- Drives the brush roller of a robot vacuum from one end.
- Datum: the end face of the roller's tube; positive is outward.
- Tube: ABS, 32 outside, 26 bore. Its pile is 47.2 across and must not creep off the end.
- Driver: a hexagon on the roller's axis, about 7.9 across flats, slightly tapered. It reaches in from outside and ends at -3.0.
- The chamber's end wall is at +7, and its round wall has a radius of 25.
- To clean the brush, the owner shifts the roller 5 along its axis and lifts it out. The hexagon must be free by then.
- 0.12 N m in use, 0.3 N m in a jam, 1,400 rpm, hair and grit.
- One a robot, 100,000 a year.

The 5 mm shift limits how far the hexagon may engage. I put the plug's outer face at +1.8, so the overlap is 4.8 and the roller comes free. In a jam the hexagon's corners press with about 6 MPa, which ABS carries.

The socket is 8.2 across flats, for about 0.1 of play a side, so it finds the driver by feel. It tapers by 0.6 degrees to leave the mould and has a closed floor, which keeps dust out of the tube.

A cup-shaped spigot 10 long and 25.9 across is cemented into the bore. ABS on ABS makes a solvent joint. The cup's wall is about 2 thick, like the web, so it cools evenly without sinks. A small groove in the flange rounds the spigot's root without touching the tube's edge.

The flange is 38 across, 3 beyond the tube all round, and holds the pile's end.

CAD program (CadQuery, mm):

```python
"""Drive plug."""

import math
import cadquery as cq

RIB_DRAFT = 0.5
CORE_DRAFT = 0.6
ROOT_R, RIB_ROOT_R = 1, 0.6  # inside corners of walls and of ribs
CORE_R = 16
CORE_WALL = 3
HEXAGON = 8


def plug():
    """Along z from the core's end outward: a flanged cup that is cemented into the core."""
    bore = CORE_R - CORE_WALL - 0.05
    relief = [(bore, RIB_ROOT_R), (bore + 1.3, RIB_ROOT_R), (bore + 1.4, 0)]  # rounds the spigot's root, clear of the core's edge
    slope = math.tan(math.radians(RIB_DRAFT))
    boss = [(0, -5), (6.6 - 5 * slope, -5), (6.6 - 0.2 * slope, -0.2)]
    cup = [(bore - 2, -0.2), (bore - 1.8, -10), (bore - 0.6, -10), (bore - 0.1, -9.4)]
    flange = [(CORE_R + 3, 0), (CORE_R + 3, 1.8), (0, 1.8)]
    profile = (
        cq.Sketch()
        .polygon([*boss, *cup, *relief, *flange, boss[0]])
        .vertices(cq.selectors.BoxSelector((bore - 0.1, RIB_ROOT_R - 0.1, -1), (bore + 1.35, RIB_ROOT_R + 0.1, 1)))
        .fillet(RIB_ROOT_R)
        .reset()
        .vertices(cq.selectors.BoxSelector((6, -0.3, -1), (bore - 1.9, -0.1, 1)))
        .fillet(ROOT_R)
        .reset()
    )
    return cq.Workplane("XZ").placeSketch(profile).revolve(360, (0, 0, 0), (0, 1, 0))


end = (
    plug()
    .copyWorkplane(cq.Workplane("XY", origin=(0, 0, 1.8)))
    .polygon(6, 2 * (HEXAGON + 0.2) / math.sqrt(3))
    .cutBlind(-5, taper=CORE_DRAFT)
)

result = end
```
